A mower's cutting head can ride up over bumps. It needs a guard that travels with it. Heights are from the blades' plane, radii from the spindle; the mower drives toward −y.

- Blades sweep a radius of 140 mm. The disc behind them reaches 11 mm up.
- Head: four M4 ears face down at 20 mm height and 50 mm radius, at 67.5° and every 90° on. Inside them a finned plate of 44 mm radius hangs lower and must stay free.
- Nothing 10 mm thick or more may get in from the front, but grass must. Sides and rear are closed, to at least 5 mm below the blades.
- Roots and edges met in front should lift the head, not stop it.
- The head's travel ends when the guard meets the flat hull above, 29 mm over the blades.
- In front the hull leaves 159 mm from the spindle.
- Stones, wet clippings. 10,000 a year.

Stones will hit this guard every day, so it is moulded in plain polypropylene, which bends before it breaks.

A 3 mm plate hangs under the four ears, with a 90 mm opening for the finned plate. Outside the disc it slopes down into a rim that stands about 3.5 mm clear of the blades and ends 6 mm below them.

Across the front the rim is replaced by a comb of 22 teeth, one every 4.66° round the spindle. The teeth are 3.4 mm wide at the top and 2.6 mm at the foot, which leaves gaps across the way of travel of 8.3 to 9.1 mm in the middle and 4.6 to 5.4 mm at the ends: grass passes, and straight ahead thicker things don't. Each tooth's front edge slopes at about 55°, so a root runs along it and pushes the head up. The teeth hang from a visor that reaches 156 mm forward, inside the hull's room.

The teeth stand closer together across the mower toward the comb's ends, because it curves back there. With 19 teeth at an even 12 mm, the last tooth would stand 11.8 mm behind its neighbour. On the slant, as things meet it when the mower turns, the outermost gap on each side would be 11.2 mm wide at the blades' height and 14.3 mm at the teeth's feet. It must stay under 10 mm right down to the feet, since a 10 mm stick whose middle lies just below the blades still reaches up into them. With even angles the outermost feet are 5.4 mm apart across the mower and 7.2 mm along it, so √(5.4² + 7.2²) = 9.0 mm on the slant, and no gap in the comb is wider than the 9.1 mm in the middle. An even pitch fine enough for the ends, 27 teeth at 8.3 mm, would narrow the gaps to 4.9 to 5.7 mm across the whole front. Blades of grass still fit through at the ends, but wet clippings may clog gaps as narrow as those, so a sample of the comb must be tried in wet grass before the mould is made.

Eight ribs on top stiffen the plate. They end 29 mm above the blades, so they are also the upper stop. A low ring under the plate faces the disc as a labyrinth against clippings.

The model, in build123d:

```python
"""Grass barrier. The grass barrier round the disc; it rises and falls with it."""

import math
from build123d import *

X, Y, Z = Vector(1, 0, 0), Vector(0, 1, 0), Vector(0, 0, 1)
ADD = Mode.ADD
CUT = Mode.SUBTRACT


def facing(point, way):
    """A place whose z points that way; for a screw, from the face under its head toward the driver."""
    return Plane(point, x_dir=Y if abs(way.X) > 0.5 else X, z_dir=way).location


def around(radius, count, z, start=0, way=Z):
    return [Rot(0, 0, start + 360 * k / count) * facing((radius, 0, z), way) for k in range(count)]


WALL = 3
DRAFT = 1.5
SCREW = dict(d=3.9, length=13, head=7.4, high=3.2, boss=8.5, pilot=3.1, clear=4.5)
CUT_WIDTH = 280
GUARD_R, GUARD_FOOT, GUARD_EAVE, GUARD_Z, GUARD_TOP, GUARD_BORE = CUT_WIDTH / 2 + 3.3, -6, 10, 20, 29, 45
TEETH, TOOTH_PITCH, TOOTH_RUN = 22, 4.66, 12.4  # the pitch is in degrees round the spindle
GUARD_SCREWS = around(50, 4, GUARD_Z - WALL, 67.5, -Z)


def outline(points, plane=Plane.XY, radius=0):
    face = Face(Wire.make_polygon(points))
    face = face if face.normal_at().Z > 0 else Face(Wire.make_polygon(points[::-1]))
    return plane * (face.fillet_2d(radius, face.vertices()) if radius else face)


def section(points):
    """Half a section, (r, z), to revolve about z."""
    return outline(points, Plane.XZ)


def pad(xs, ys, z=0, radius=0):
    return outline([(xs[0], ys[0]), (xs[1], ys[0]), (xs[1], ys[1]), (xs[0], ys[1])], Plane.XY.offset(z), radius)


def span(half, middle=0):
    return middle - half, middle + half


def wider(ends, by):
    return ends[0] - by, ends[1] + by


def slope(degrees):
    return math.tan(math.radians(degrees))


def block(xs, ys, zs, radius=0, draft=DRAFT):
    """A box that has these sizes at zs[0] and narrows by its draft toward zs[1]."""
    less = abs(zs[1] - zs[0]) * slope(draft)
    far = pad(wider(xs, -less), wider(ys, -less), zs[1], radius and max(radius - less, 0.3))
    return Solid.make_loft([pad(xs, ys, zs[0], radius).outer_wire(), far.outer_wire()], ruled=True)


def cone(d, z0, z1, draft=DRAFT):
    """A round post of diameter d at z0 that narrows by its draft toward z1."""
    return Solid.revolve(section([(0, z0), (d / 2, z0), (d / 2 - abs(z1 - z0) * slope(draft), z1), (0, z1)]), 360, Axis.Z)


def rod(d, z0, z1):
    return cone(d, z0, z1, 0)


def put(shape, places, mode=ADD):
    add([place * shape for place in places], mode=mode)


def holes(screws, grip, d=SCREW["clear"]):
    put(rod(d, 0.5, -grip - 0.5), screws, CUT)


def tooth(x):
    """Its leading edge rises at 55 degrees from below the blades."""
    back = -math.sqrt(GUARD_R**2 - max(abs(x) - 1.7, 0) ** 2)
    ends = pad(span(1.7, x), (back - TOOTH_RUN, back), GUARD_EAVE + 0.2), pad(span(1.3, x), (back - 1.3, back - 0.3), GUARD_FOOT)
    return Solid.make_loft([end.outer_wire() for end in ends], ruled=True)


# Even angles keep the gaps under 10 on the slant too, where the comb curves back
teeth = [GUARD_R * math.sin(math.radians((k - (TEETH - 1) / 2) * TOOTH_PITCH)) for k in range(TEETH)]
comb, eave = teeth[-1], GUARD_EAVE + 2.4
with BuildPart() as guard:
    revolve(section([(GUARD_BORE, GUARD_Z), (120, GUARD_Z), (GUARD_R + 3.1, eave), (GUARD_R + 3.3, GUARD_EAVE), (GUARD_R + 2.9, GUARD_FOOT), (GUARD_R + 0.4, GUARD_FOOT), (GUARD_R, GUARD_EAVE + 0.2),
                     (119.6, GUARD_Z - WALL), (GUARD_BORE, GUARD_Z - WALL)]), Axis.Z)
    revolve(section([(60, GUARD_Z - 1), (62.4, GUARD_Z - 1), (62.2, GUARD_Z - WALL - 3), (60.2, GUARD_Z - WALL - 3)]), Axis.Z)  # labyrinth
    # The comb hangs from a visor
    add(block(span(comb - 0.5), (-200, 0), (GUARD_EAVE, GUARD_FOOT - 1), 0, -1), mode=CUT)
    visor = Pos(0, -TOOTH_RUN) * cone(2 * GUARD_R + 0.6, GUARD_EAVE, eave - 0.2, 3) - rod(2 * GUARD_R + 3, 0, GUARD_Z)
    add(visor & block(span(comb + 2.2), (-200, 0), (GUARD_EAVE - 1, GUARD_Z), 0, 1))
    add([tooth(x) for x in teeth])
    # Ribs stiffen it, and are the upper stop of the head's travel
    rib = Solid.make_loft([pad(ends, span(half), z).outer_wire() for ends, half, z in (((57, 119), 1.2, GUARD_Z - 1), ((58, 104), 0.9, GUARD_TOP))], ruled=True)
    put(rib, around(0, 8, 0, 22.5))
    holes(GUARD_SCREWS, WALL)

result = guard.part
```
